Two liquid pumps hang below a drone's nose, each from one of these. We need 600 a year.

Zero is the flat underside of the carrier rail, above the pump's middle. The rail has M4 threads at ±38 mm across, in a floor 4 mm thick. The pump's ears must lie 51.5 mm below zero, with holes for M4 at ±28 mm. The pump's body is a cylinder of 46.4 mm, whose axis runs fore and aft, 6 mm above the ears' upper face. Fore and aft, the rail reaches 42 mm forward and 28 mm back from the screws. A flow meter sits 70 mm to one side.

The pump weighs 388 g, shakes as it runs and sees 2 g. It must come off from below without disturbing the rail. Spray and wash water reach everything.

At 2 g the pump weighs only 7.6 N, so stiffness and access matter more than strength. The shape is the same all along the pump, so it is sawn from an extruded 6063-T6 section, 45 mm long, drilled and tapped in a jig, and anodised.

It is an arch, open below. Two 4 mm legs stand at ±28 mm, right over the ears' holes, and a 4 mm bridge joins them. The pump goes in from below and its two screws come out the same way. The feet are 8.3 mm wide to hold an M4 thread. Their inner faces stand at ±24.2 mm, which leaves 1 mm to the pump's body on each side, and 1.8 mm of metal beside the thread. An extrusion needs that room: the opening between legs this long usually varies by about ±0.7 mm. Feet 9 mm wide, centred on their threads, would leave 0.3 mm on each side; those gaps add up to only 0.6 mm, so some saddles would pinch the pump.

Shoulders outside the legs take the rail's screws at ±38 mm, where a driver passes beside the legs. They are 14 mm deep, so a 20 mm screw goes 6 mm into the rail. Their flanks are grooved.

The model, in build123d:

```python
"""Pump saddle."""

import math
from collections import namedtuple
from functools import cache
from build123d import *

ARM_Z = 573                                     # level of the side arms, and middle of the frame
FRAME_H, DECK_T = 55, 2
FRAME_LOW = ARM_Z - FRAME_H / 2
DECK_LOW = FRAME_LOW - DECK_T
PUMP_RAIL = (276, 70, 24)
SADDLE_L, SADDLE_HALF, SADDLE_SCREW, SADDLE_LEG, SADDLE_LOW = 45, 44, 38, 28, 468
SADDLE_SHOULDER = 14
CLEAR = {3: 3.4, 4: 4.5, 5: 5.5}


def facing(at, direction):
    """A place at a point, with its z along a direction."""
    return Plane(Vector(at), z_dir=Vector(direction)).location


def whole(half):
    """A closed outline from its half on +x."""
    return [*half, *((-p[0], *p[1:]) for p in reversed(half) if p[0])]


def corner_arc(before, at, after, radius):
    """Start, middle and end of the arc that rounds a corner."""
    a, b = (before - at).normalized(), (after - at).normalized()
    half = math.radians(a.get_angle(b)) / 2
    return at + a * (radius / math.tan(half)), at + (a + b).normalized() * (radius / math.sin(half) - radius), at + b * (radius / math.tan(half))


def outline(corners, plane=Plane.XY):
    """A face through corners (u, v), or (u, v, radius) where one is rounded."""
    points = [plane.from_local_coords(c[:2]) for c in corners]
    turns = [corner_arc(points[k - 1], points[k], points[(k + 1) % len(points)], c[2]) if len(c) > 2 else (points[k],) for k, c in enumerate(corners)]
    edges = []
    for turn, following in zip(turns, turns[1:] + turns[:1]):
        if len(turn) == 3:
            edges.append(Edge.make_three_point_arc(*turn))
        if (following[0] - turn[-1]).length > 1e-6:
            edges.append(Edge.make_line(turn[-1], following[0]))
    face = Face(Wire(edges))
    return face if face.normal_at().dot(plane.z_dir) > 0 else -face


def about_z(profile):
    """The half section of a round piece, from (radius, z)."""
    return outline(profile, Plane.XZ)


Bore = namedtuple("Bore", "at along d depth kind blind", defaults=("plain", False))
PITCH = {3: 0.5, 4: 0.7, 5: 0.8, 6: 1}
SUNK_HEAD = {4.5: 9, 5.5: 11.2}
UP, DOWN = (0, 0, 1), (0, 0, -1)


def drilled(holes):
    """What the drills, taps and countersinks take away."""
    tools = []
    for h in holes:
        r = h.d / 2
        profile = [(0, -1), (r, -1), (r, h.depth), (0, h.depth)]
        if h.kind == "sunk":
            head = SUNK_HEAD[h.d] / 2
            profile[1:2] = [(head, -1), (head, 0), (r, head - r)]
        if h.blind and h.kind == "plain":
            profile[-1] = (0, h.depth + 0.6 * r)
        elif h.blind:
            core, end = r - PITCH[h.d] / 2, h.depth + 3 * PITCH[h.d]
            profile[-1:] = [(core, h.depth), (core, end), (0, end + 0.6 * core)]
        tools.append(Solid.revolve(about_z(profile), 360, Axis.Z).moved(facing(h.at, h.along)))
    return tools


PUMP_RAIL_LOW = DECK_LOW - PUMP_RAIL[2]
SADDLE_H, SADDLE_T = PUMP_RAIL_LOW - SADDLE_LOW, 4
SADDLE_GROOVES = [(SADDLE_HALF - deep, z - down) for z in (-3.5, -8.5) for deep, down in ((0, 0), (1.5, 0), (1.5, 2), (0, 2))]
SADDLE_SIDE = whole([(SADDLE_HALF, 0, 1), *SADDLE_GROOVES, (SADDLE_HALF, -SADDLE_SHOULDER, 1), (SADDLE_LEG + 2, -SADDLE_SHOULDER, 2),
                     (SADDLE_LEG + 2, 16 - SADDLE_H, 2),
                     (SADDLE_LEG + 4.5, 14 - SADDLE_H, 2),
                     (SADDLE_LEG + 4.5, -SADDLE_H, 1), (SADDLE_LEG - 3.8, -SADDLE_H, 1), (SADDLE_LEG - 3.8, 14 - SADDLE_H, 2),  # 1 clear of the pump's body
                     (SADDLE_LEG - 2, 16 - SADDLE_H, 2), (SADDLE_LEG - 2, -SADDLE_T, 5)])
SADDLE_HOLES = [*(Bore((s * SADDLE_SCREW, 0, 0), DOWN, CLEAR[4], SADDLE_SHOULDER) for s in (1, -1)),
                *(Bore((s * SADDLE_LEG, 0, -SADDLE_H), UP, 4, 9, "tap", True) for s in (1, -1))]


@cache
def make_pump_saddle():
    with BuildPart() as saddle:
        extrude(outline(SADDLE_SIDE, Plane.XZ), SADDLE_L / 2, both=True)
        add(drilled(SADDLE_HOLES), mode=Mode.SUBTRACT)
    return saddle.part


result = make_pump_saddle()
```
